On a small toy motor that runs at 8,000 rpm and stalls at about 2.6 mN m, this pinion drives a nylon crown wheel of 24 teeth, module 0.5, at 3:1. Measured from the motor's can along its 2 mm knurled shaft, the shaft ends at 9.5 mm; the crown's axis crosses at 13.8 mm, its teeth lie 7.1 to 8.1 mm from the can, with their tips 1.7 mm and their roots 2.8 mm from the shaft's axis, and another gear on the crown's axis begins at 11.2 mm. The rotor has some end play, the gears are greased, and 100,000 are needed a year.

A ratio of 3:1 on 24 teeth fixes eight teeth, and so few leave little material over a 2 mm shaft. The teeth are therefore shifted outward by a quarter module. The root radius becomes 1.5 mm instead of 1.375, which leaves about 0.5 mm round the bore and reduces the undercut. The tips reach 2.63 mm, still 0.17 mm short of the crown's roots.

The pinion is 5.3 mm long and sits from 5 to 10.3 mm from the can. That covers the crown's teeth with over 2 mm to spare at either end and keeps 0.9 mm from the next gear for the rotor's end play.

The bore is 0.06 mm under the shaft's size for a press fit, 4.5 mm deep and blind. The shaft's end stops it, so the press needs no gauge. Acetal runs well against nylon and is injection moulded, with a pin gate in the middle of the closed end.

The model, in FreeCAD:

```python
"""Motor pinion. Its bore is blind, and stops on the motor's shaft.

z = 0 is the closed end, 10.3 mm from the motor's can, and z rises toward the can.
"""

import math
import FreeCAD as App
import Part
from FreeCAD import Vector

GRIP = 0.06  # of press fits, on the diameter
MODULE = 0.5
SHIFT = 0.25
PINION_FORM = (1, 0.02, 0.12)  # addendum in modules, thinning for backlash, height of the root's rounding
PINION_TEETH = 8
SHAFT_D = 2


def step_from(point, distance, angle):
    return point + Vector(distance * math.cos(math.radians(angle)), distance * math.sin(math.radians(angle)), 0)


MOTOR_SHAFT_L = 9.5
PINION_L, PINION_GAP = 5.3, 5


def bore(d, mouth, end, lead):
    """A hole down along z with a lead-in at its mouth; it is d across at its end."""
    r = d / 2
    profile = [(0, mouth + 0.1), (r + lead + 0.1, mouth + 0.1), (r, mouth - lead), (r, end), (0, end)]
    points = [Vector(x, 0, z) for x, z in profile]
    face = Part.Face(Part.makePolygon(points + points[:1]))
    return face.revolve(Vector(0, 0, 0), Vector(0, 0, 1), 360)


def gear_face(teeth, shift, addendum, thin, rounding):
    """Involute teeth of 20 degrees with round roots; the first points along x."""
    pitch_r, alpha = MODULE * teeth / 2, math.radians(20)
    tip, root = pitch_r + MODULE * (addendum + shift), pitch_r - MODULE * (1.25 - shift)
    base = pitch_r * math.cos(alpha)
    foot, edges = root + rounding, []

    def involute(a):
        return math.tan(a) - a

    def half(r):
        thickness = MODULE * (math.pi / 2 + 2 * shift * math.tan(alpha)) - thin
        return math.degrees(thickness / (2 * pitch_r) + involute(alpha) - involute(math.acos(min(base / r, 1))))

    for k in range(teeth):
        def at(r, way, turn=0):
            return step_from(Vector(0, 0, 0), r, (k + turn) * 360 / teeth + way * half(r))

        middle = (base + tip) / 2
        edges += [
            Part.LineSegment(at(foot, -1), at(base, -1)).toShape(),
            Part.Arc(at(base, -1), at(middle, -1), at(tip, -1)).toShape(),
            Part.LineSegment(at(tip, -1), at(tip, 1)).toShape(),
            Part.Arc(at(tip, 1), at(middle, 1), at(base, 1)).toShape(),
            Part.LineSegment(at(base, 1), at(foot, 1)).toShape(),
            Part.Arc(at(foot, 1), at(root, 0, 0.5), at(foot, -1, 1)).toShape(),
        ]
    return Part.Face(Part.Wire(edges))


def toothed(teeth, z0, z1):
    """Spur teeth from z0 to z1. Pinions are shifted outward."""
    face = gear_face(teeth, SHIFT, *PINION_FORM)
    return face.translated(Vector(0, 0, z0)).extrude(Vector(0, 0, z1 - z0))


pinion = toothed(PINION_TEETH, 0, PINION_L)
pinion = pinion.cut(bore(SHAFT_D - GRIP, PINION_L, PINION_L + PINION_GAP - MOTOR_SHAFT_L, 0.3))

result = pinion
Part.show(result)
```
